We need 1,000,000 a year of the conductor that takes 50 A from a circuit breaker's upper terminal to its trip coil. Measured up from the rail's middle and forward from its face, a terminal screw 34.8 mm up clamps it, in a frame 9.6 mm wide, between a cable up to 7.9 mm in front and a 5 x 1.5 mm busbar pin behind, centred 17.1 mm forward; both enter from the end face at 42.5 mm, the pin must be led in, live metal must stay 2 mm inside that face, and a housing slot centred 19 mm forward locates it. The screw presses with 2.8 N m / (0.2 x 7 mm) = 2,000 N, and the coil's 2.8 mm wire joins it between 18.8 and 24.8 mm up, its back 26.9 mm forward and its axis 5 mm to the base side of the middle plane.

Heat and clamping decide this piece. Copper strip of 8 x 1.21 mm has 9.7 mm², so over some 20 mm of path it has 0.0175 µΩ m x 0.020 m / 9.7 mm² = 0.036 mΩ and makes only 0.09 W at 50 A. It is stamped, with inside radii of 1 mm at the step and 1.21 mm at the curl.

The jaw lies 19 mm forward, between cable and pin, so the clamp squeezes it from both sides. Three grooves across its front, 0.2 mm deep, give the strands an edge to hold on.

Its end curls back through 60° as a lead-in, so the pin slides behind the jaw. The curl ends 2.1 mm inside the end face. It does not quite clear a pin centred at 17.1 mm: the pin's front lies at 17.1 + 0.75 = 17.85 mm and the curl's rear edge at 17.79 mm. The strip's end, which slopes at 30° to the pin's way, has to push the pin back by 0.06 mm, which needs a trial.

From the jaw the strip steps forward to the coil. There it is 2.4 mm wider over 7 mm; without this pad only 0.4 mm of the wire's width would lie over the strip.

CAD program (build123d, mm):

```python
"""Upper tongue. X runs up from the rail's middle, Y forward from its face, Z from the middle plane away from the base side."""

from build123d import *

STRIP_T = 1.21
STRIP_W, BEND_R = 8, 1
TONGUE_Y = 19
CURL_X = 38.3
CURL_A = 60
SERRATION = (0.5, 4.8)
SERRATION_DEEP = 0.2
SERRATIONS = (31.8, 34.2, 36.6)
JAW_BACK = TONGUE_Y - STRIP_T / 2
JAW_FRONT = TONGUE_Y + STRIP_T / 2
RISER_X = 27.6
COIL_Y = 32.5
COIL_WIRE = 2.8
COIL_BEND = 4.2
WING = 2.4
UPPER_WING = 7
PAD_Y = COIL_Y - COIL_BEND - (COIL_WIRE + STRIP_T) / 2
UPPER_TONGUE = [(CURL_X, TONGUE_Y), (RISER_X, TONGUE_Y), (RISER_X, PAD_Y), (18, PAD_Y)]


def level(z):
    return Plane.XY.offset(z)


def rect(x0, x1, y0, y1, grow=0, mode=Mode.ADD):
    with Locations(((x0 + x1) / 2, (y0 + y1) / 2)):
        Rectangle(abs(x1 - x0) + 2 * grow, abs(y1 - y0) + 2 * grow, mode=mode)


def strip(path, t=STRIP_T, width=STRIP_W, radius=BEND_R):
    """A strip bent along its middle line, its width along Z."""
    with BuildPart() as part:
        with BuildLine() as middle:
            FilletPolyline(*path, radius=radius + t / 2)
        with BuildSketch(Plane(path[0], x_dir=(0, 0, 1), z_dir=Vector(path[1]) - Vector(path[0]))):
            Rectangle(width, t)
        sweep(path=middle.line)
    return part.part


def jaw_strip(path):
    """A strip whose jaw is serrated for the cable, and ends in a nose that curls back."""
    with BuildPart() as part:
        add(strip(path))
        x, y = path[0]
        side = x / CURL_X
        revolve(part.faces().sort_by_distance((x, y))[0], Axis((x, JAW_BACK - STRIP_T), (0, 0, -side)), CURL_A)
        with BuildSketch(Plane.XZ.offset(-JAW_FRONT)), Locations([(side * at, 0) for at in SERRATIONS]):
            Rectangle(*SERRATION)
        extrude(amount=SERRATION_DEEP, mode=Mode.SUBTRACT)
    return part.part


x, y = UPPER_TONGUE[-1]
with BuildPart() as part:
    add(jaw_strip(UPPER_TONGUE))
    with BuildSketch(level(-STRIP_W / 2)):
        rect(x, x + UPPER_WING, y - STRIP_T / 2, y + STRIP_T / 2)
    extrude(amount=-WING)

result = part.part
```
